Four wires leave a small servo through a short tube in its case floor, and they need holding there.

- Tube: 4.2 mm bore at the floor's inner face, narrowing by half a degree a side, 4.3 mm long. Its inner mouth has a 0.3 mm chamfer; its outer rim is sharp, in glass-filled nylon.
- Wires: 1.2 mm each, soldered to a board whose underside is 2.3 mm above the floor, in a 2 mm square on the tube's axis. Outside they are twisted together.
- A tug on the lead must end at the case, not at the solder.
- The part goes on the wires before soldering. The case is then pushed up over it from below, and it must not ride up.
- The wires flex where they come out, so no sharp edges there.
- Dry rooms, 0 to 40 °C; 30,000 a year.

Grip on the wires and a tight fit in the tube both ask for a soft material, so this is a small TPE moulding. The stem is 4.3 mm across, 0.1 mm over the bore. Pressing it in squeezes the wires as well.

Inside is one four-lobed opening. Each lobe is 0.9 mm wide for a 1.2 mm wire and sits 0.88 mm from the axis, about as close as four wires pack. Funnels at both ends lead the wires out to the wider solder square above and spare them an edge below.

A flange 6.4 mm across and 0.7 mm thick lies on the floor and takes a tug. Two feet, 1.6 mm tall, stand between flange and board, so the board backs the part while the case is pushed over it. The stem is 4.8 mm long and stands 0.5 mm out of the tube, so a lead bent sideways bears on soft TPE. A 3.3 mm stem would end 1 mm inside the tube and leave the wires to bear on its sharp outer rim.

CAD program (FreeCAD, mm):

```python
"""Lead grommet."""

import math
import FreeCAD as App
import Part
from FreeCAD import Vector

BOSS_BORE = 4.2  # passes the twisted lead and its contacts
GROMMET_H, GROMMET_PRESS, GROMMET_WAY = 4.8, 0.1, 0.9  # stands out of the tube, to keep the wires off its sharp rim; grips each wire
FLANGE_D, FLANGE_T, FLARE_H = 6.4, 0.7, 1.2  # the grommet's flange takes a pull on the lead to the case's floor
FOOT_D, FOOT_R = 1.0, 2.6  # its two feet stand on the board, which backs it while the case is pushed over it
SKIN = 0.8
DRAFT = 0.5
LIP_GAP = 0.1
LEAD_IN = 0.3
PIN_LEAD = 0.15
BOARD_Z = 3.1
LEAD_PITCH = 2.0
LEAD_PADS = [(-LEAD_PITCH / 2, LEAD_PITCH / 2), (-LEAD_PITCH / 2, -LEAD_PITCH / 2), (LEAD_PITCH / 2, LEAD_PITCH / 2), (LEAD_PITCH / 2, -LEAD_PITCH / 2)]  # B, A, supply, ground
WIRE_D = 1.2
BOSS_WIRE_R = 0.88


def slope(height, angle=DRAFT):
    return height * math.tan(math.radians(angle))


def polar(r, angle, z):
    return Vector(r * math.cos(math.radians(angle)), r * math.sin(math.radians(angle)), z)


radius, foot_h = (BOSS_BORE + GROMMET_PRESS) / 2, BOARD_Z - SKIN - FLANGE_T
grommet = Part.makeCone(radius - slope(GROMMET_H), radius, GROMMET_H, Vector(0, 0, -GROMMET_H))
grommet = grommet.makeChamfer(PIN_LEAD, [e for e in grommet.Edges if e.CenterOfMass.z < -GROMMET_H + 0.01])
flange = Part.makeCylinder(FLANGE_D / 2, FLANGE_T)
feet = [Part.makeCone(FOOT_D / 2 + slope(foot_h), FOOT_D / 2, foot_h, polar(FOOT_R, angle, FLANGE_T)) for angle in (-45, 135)]
grommet = grommet.multiFuse([flange] + feet).removeSplitter()

# A way for each wire, with a funnel at both ends
step = 360 / len(LEAD_PADS)
half = math.degrees(2 * math.asin(GROMMET_WAY / 2 / (2 * BOSS_WIRE_R)))  # from a way's centre to where it meets the middle circle
edges = []
for i in range(len(LEAD_PADS)):
    angle = 45 + i * step
    start = polar(BOSS_WIRE_R, angle - half, -GROMMET_H)
    end = polar(BOSS_WIRE_R, angle + half, -GROMMET_H)
    following = polar(BOSS_WIRE_R, angle + step - half, -GROMMET_H)
    edges.append(Part.Arc(start, polar(BOSS_WIRE_R + GROMMET_WAY / 2, angle, -GROMMET_H), end).toShape())
    edges.append(Part.Arc(end, polar(BOSS_WIRE_R, angle + step / 2, -GROMMET_H), following).toShape())
ways = Part.Face(Part.Wire(edges)).extrude(Vector(0, 0, 2 * GROMMET_H))
grommet = grommet.cut(ways)
mouth_r = BOSS_WIRE_R + WIRE_D / 2
grommet = grommet.cut(Part.makeCone(BOSS_WIRE_R + LIP_GAP, mouth_r + LEAD_IN, FLARE_H, Vector(0, 0, FLANGE_T - FLARE_H)))
grommet = grommet.cut(Part.makeCone(mouth_r, BOSS_WIRE_R - LIP_GAP, FLANGE_T, Vector(0, 0, -GROMMET_H)))

result = grommet
Part.show(result)
```
